- Keeps chips and fingers out of a vertical ball-screw module while its carriage moves.
- Datum: the module's front plane, its centre line and its upper end.
- The profile is 570 long and its front opening reaches ±31.
- The carriage grips round the cover: its wings run at ±26 to 30, and its window reaches from 1 in front of the datum plane to 5 behind. A plastic wiper on each end of the carriage passes 0.4 in front of the plane, to push chips off the cover. Nothing may touch.
- End blocks stand at both ends. Each has a pad 40 wide and 9 long, 3 behind the plane, with M3 threads at ±12, 5 from the profile's end.
- No working load; it is wiped clean by hand.
- Dry indoor cell, 200 a year. The robot's frame has a guard.

The carriage encloses the cover along its whole travel, so it can be fixed only at its ends. It must be stiff over 560 mm in a window 6 mm deep.

I extrude it in 6063: 50 mm wide and 3 mm thick, with a 1 mm lip behind each long edge. The lips raise the second moment from 113 to 136 mm⁴, a fifth more. They still leave 1 mm to the carriage behind, as there is in front and beside the wings. Only the wipers pass closer, 0.4 mm in front, so a cover that bows forward by more than 0.2 mm is straightened before it goes in. The lips also pass outside the 40 mm pads, so the flat part lies directly on them.

The cover is threaded through the carriage before the end blocks go on. Its length is 569.5 mm, 0.25 mm short at each end, so that the blocks meet the profile and not the cover. Four countersunk M3 screws hold it, and their heads stay out of the carriage's way. After sawing, only these holes are drilled.

The cover doesn't keep everything out. On each side a slot of 31 − 25 = 6 mm stays open for the wings. It lets in small chips, and a fingertip that a moving wing can catch. A cover wide enough to close it would foul the wings. A brush along the slot would touch them, which the brief forbids, and a fingertip would still get through. So no cover within this brief keeps out all chips and fingers.

The frame's guard must be shut whenever the carriage can move, and I ask its designer for a switch on every door that stops the drives when it is opened. Small chips are sucked out through the slots with the drive off. The lead engineer has to choose: accept the open slots on these terms, or let a brush touch the wings to keep out more of the chips. The guard and its switches are needed either way.

The part in CadQuery (millimetres):

```python
"""Upright cover. x = 0 is the module's centre line, y = 0 the profile's upper end with +y upward, and z = 45 the module's front plane with +z forward."""

import cadquery as cq

CLEARANCE = {3: 3.4, 4: 4.5, 5: 5.5, 6: 6.6}
COUNTERSINK_M3 = 6.72  # ISO 10642
UPRIGHT_LEN = 570
MODULE_D = 45
COVER_W, COVER_T, COVER_GAP = 50, 3, 0.25
TONGUE_L = 9
COVER_SCREW_X = 12


def across(y):
    """A workplane for sections (x, z); an extrusion from it runs toward -y."""
    return cq.Workplane("XZ", origin=(0, y, 0))


def mirrored(half):
    """A whole outline from its right half."""
    return half + [(-x, z) for x, z in reversed(half)]


def cover_section():
    side, under = COVER_W / 2, MODULE_D - COVER_T
    return mirrored([(side - 3, under), (side - 3, under - 1), (side, under - 1), (side, MODULE_D)])


def cover_screws(length):
    return [(x, y) for y in (-TONGUE_L / 2 - 0.5, TONGUE_L / 2 + 0.5 - length) for x in (-COVER_SCREW_X, COVER_SCREW_X)]


length = UPRIGHT_LEN

cover = (
    across(-COVER_GAP)
    .polyline(cover_section())
    .close()
    .extrude(length - 2 * COVER_GAP)
    .edges("|Y and >Z")
    .fillet(1)
    .faces(">Z")
    .workplane(origin=(0, 0, MODULE_D))
    .pushPoints(cover_screws(length))
    .cskHole(CLEARANCE[3], COUNTERSINK_M3, 90)
)

result = cover
```
